- Job: one of a pair of discs that turn a rubber track round at the front of a 250 kg tracked robot.
- Datum: the track's middle plane; distances run outward along the axle.
- Axle: 20.01 mm journal ending at 51 mm, with an M8 thread in its end. The disc must clamp the inner ring of a 20 x 42 x 12 bearing whose outer face is at 28 mm.
- Track: its inner face bends to a 75 mm radius and reaches out to 65 mm. Guide lugs stand 22 mm inward from it and reach out to 33 mm.
- Cover: 68 mm across, 12 mm thick, with a 27.9 mm spigot 1.5 mm long and four M4 screws on a 50 mm circle. A hollow in it, 18 mm across and 7 mm deep from its seat, takes the head of the axle's screw. It is the widest point of the robot, so keep it close in.
- Load: 4.9 kN on the pair in a hard landing.
- Weight is welcome here, up to 4 kg a disc, because it holds the nose down against the water jet.
- Mud, grit and water. 400 a year.

Since weight helps at this spot, I leave the disc solid and turn it from C45 bar: about 3.4 kg, where aluminium would give 1.2. The zinc-plated rim is 150 mm across and runs from 37 to 65 mm, which leaves 4 mm beside the guide lugs and carries the track right to its edge.

A 26.6 mm nose reaches in to 28 mm and touches only the bearing's inner ring. The 20.03 mm bore ends at 52 mm, 1 mm beyond the axle, so the M8 screw draws the disc against the ring before it can bottom on the axle. 7 mm of steel stays under its head.

The cover's seat is sunk 4 mm, to 61 mm, so that the cover ends at 73 mm. A 28 mm recess centres its spigot, and the four M4 threads are 10 mm deep. Two chuckings finish the turning.

CAD program (OpenSCAD, mm):

```openscad
// Idler wheel.

$fn = 180;
eps = 0.01;

PITCH_M4 = 0.7;
CLEAR_M8 = 9;
B6004 = [20, 42, 12];
TRACK_W = 130;
IDLER_D = 150;
DISC_IN = 37;
DISC_FACE = TRACK_W / 2;
RECESS = 4;
CAP_PCD = 50;
CAP_PILOT = 28;
HUB_HALF = 28;
AXLE_END = 51;

function xy(c) = [c[0], c[1]];
function unit(v) = v / norm(v);

// The points that replace corner p between its neighbours a and b.
function corner(a, p, b, size) =
    let (u = unit(a - p), v = unit(b - p))
    size > 0 ? [p + size * u, p + size * v] :
    let (
        r = -size,
        angle = acos(u * v),
        centre = p + unit(u + v) * r / sin(angle / 2),
        from = p + u * r / tan(angle / 2) - centre,
        start = atan2(from[1], from[0]),
        sweep = sign(cross(-u, v)) * (180 - angle),
        steps = 16
    )
    [for (k = [0:steps]) centre + r * [cos(start + sweep * k / steps), sin(start + sweep * k / steps)]];

// A closed outline. A corner's third number is its chamfer or, if negative, its radius.
module outline(corners) {
    n = len(corners);
    polygon([
        for (i = [0:n - 1])
            let (c = corners[i])
            each len(c) == 3
                ? corner(xy(corners[(i + n - 1) % n]), xy(c), xy(corners[(i + 1) % n]), c[2])
                : [c]
    ]);
}

function core_depth(pitch, depth) = depth + ceil(2 * pitch);

function tap_drill(d, pitch) = round(10 * (d - pitch)) / 10;

// A blind thread down from the origin, with room for the tap under it and the drill's point.
module tapped(d, pitch, depth) {
    core = tap_drill(d, pitch) / 2;
    bottom = core_depth(pitch, depth);
    rotate_extrude()
        polygon([
            [0, -bottom - core / tan(59)],
            [core, -bottom],
            [core, -depth],
            [d / 2, -depth],
            [d / 2, eps],
            [0, eps]
        ]);
}

// Radius of a shoulder that touches the bearing's inner ring only.
function shoulder(bearing) = round(10 * (bearing[0] + 0.3 * (bearing[1] - bearing[0])) / 2) / 10;

diameter = IDLER_D;
bearing = B6004;
nose = HUB_HALF;
cap_pcd = CAP_PCD;

r = diameter / 2;
floor_z = DISC_FACE - RECESS;
seat = bearing[0] / 2 + 0.015;

module disc() {
    difference() {
        rotate_extrude()
            outline([
                [seat, nose, 0.5],
                [shoulder(bearing), nose],
                [shoulder(bearing), DISC_IN, -1],
                [r, DISC_IN, 2],
                [r, DISC_FACE, -2.5],
                [r - 6, DISC_FACE, -1],
                [r - 8, floor_z, -1],
                [CAP_PILOT / 2, floor_z, 0.5],
                [CAP_PILOT / 2, floor_z - 2],
                [CLEAR_M8 / 2, floor_z - 2],
                [CLEAR_M8 / 2, AXLE_END + 1],
                [seat, AXLE_END + 1]
            ]);
        for (k = [0:3])
            rotate([0, 0, 90 * k])
                translate([cap_pcd / 2, 0, floor_z])
                    tapped(4, PITCH_M4, 10);
    }
}

disc();
```
